This shaft joins a small gearmotor to the rotor of an adhesive pump. Heights are from the underside of the lower bearing, upwards.

- Two ball bearings, 10 x 26 x 8, are stacked from 0 to 16. A ring with a 21.6 mm opening lies just above them.
- A lip seal for a 10 mm shaft sits from -11 to -4. The shaft is lowered through it. Below it is adhesive at 6 bar, in a 14 mm bore.
- The rotor's rod ends in a 6 mm peg, 10 long, above an 8 mm collar whose face is at -24. A 3 mm hole crosses the peg 5.5 above the collar.
- The motor's 8 mm shaft comes from above. Its end is flattened to 5 mm, from 23 to 33.

Torque is 1.5 N m, 3 N m at peak, in both directions at up to 80 rpm. Pressure pushes the shaft up with about 100 N. We need 40 a year.

The shaft touches adhesive, so it is turned from 304 bar, 56 mm long. A 14 mm shoulder sits on the upper bearing, and a circlip in a 9.6 mm groove under the lower one takes the 100 N upward push.

The lower end has a 6 mm bore, 11 deep, for the peg. A 3 mm pin through both drives the rotor either way, where a thread could unscrew. The drilled section sees 3,000 / 171 = 18 MPa at peak torque, before the pin hole's notch. The end tapers from 8.4 to 10 mm over 2 mm, so it opens the seal's lip without cutting it. The pin hole passes the lip too. Sharp edges there could cut it, and the corners of a plain 10 mm long pin would stand up to 0.2 mm proud of the round shaft. So the hole's edges are rounded by 0.3 mm and polished, and the pin's ends are ground to domes of 4.8 mm radius before it is pressed in. That leaves the pin 9.6 mm long, and it is set with both ends 0.2 mm below the shaft's surface.

At the top, a 5.1 mm slot, 10 deep, takes the flattened motor shaft. It leaves 1 mm free at its floor, so the motor never presses on the bearings.

The seal runs on unhardened steel. At 80 rpm the surface moves only 42 mm/s, but filled adhesives will wear a track in time.

The model, in FreeCAD:

```python
"""Pump shaft. The lower bearing's underside, 0 in the brief, is at z = 50 here."""

import FreeCAD as App
import Part
from FreeCAD import Vector

X = Vector(1, 0, 0)
Z = Vector(0, 0, 1)


def lathe(profile):
    """A profile of (diameter, z), revolved about z."""
    points = [Vector(0, d / 2, z) for d, z in profile]  # keeps the surface's seam off the pin hole
    return Part.Face(Part.makePolygon(points + points[:1])).revolve(Vector(0, 0, 0), Z, 360)


BEARING_6000 = (10, 26, 8)
CIRCLIP_10 = (9.6, 13.4, 1)
BEARING_PAIR = 16
ROD_END = (6, 10)
PUMP_BEARING_Z = 50
TANG = 5
TANG_ZS = (73, 82)
SHAFT_END_Z = 26
ROTOR_PIN = (3, 10)  # drives the rotor both ways
ROTOR_PIN_AT = Vector(-ROTOR_PIN[1] / 2, 0, SHAFT_END_Z + 5.5)
PIN_HOLE_ROUND = 0.3  # the seal's lip passes the hole's edges; they are polished too


def make_pump_shaft():
    d, groove, top = BEARING_6000[0], CIRCLIP_10[0], PUMP_BEARING_Z + BEARING_PAIR
    shaft = lathe([(0, SHAFT_END_Z), (d - 1.6, SHAFT_END_Z), (d, SHAFT_END_Z + 2), (d, PUMP_BEARING_Z - 1.1), (groove, PUMP_BEARING_Z - 1.1),
                   (groove, PUMP_BEARING_Z), (d, PUMP_BEARING_Z), (d, top), (14, top),
                   (14, TANG_ZS[1] - 0.5), (13, TANG_ZS[1]), (0, TANG_ZS[1])])
    shaft = shaft.cut(Part.makeCylinder(ROD_END[0] / 2, ROD_END[1] + 1, Vector(0, 0, SHAFT_END_Z), Z))
    shaft = shaft.cut(Part.makeCylinder(ROTOR_PIN[0] / 2, ROTOR_PIN[1] + 2, ROTOR_PIN_AT - X, X))
    mouths = [edge for edge in shaft.Edges
              if abs(edge.CenterOfMass.x) > 0.45 * d and abs(edge.CenterOfMass.z - ROTOR_PIN_AT.z) < ROTOR_PIN[0]]
    shaft = shaft.makeFillet(PIN_HOLE_ROUND, mouths)
    slot = Part.makeBox(20, TANG + 0.1, TANG_ZS[1] - TANG_ZS[0] + 1, Vector(-10, -TANG / 2 - 0.05, TANG_ZS[0] - 1))
    return shaft.cut(slot)


result = make_pump_shaft()
Part.show(result)
```
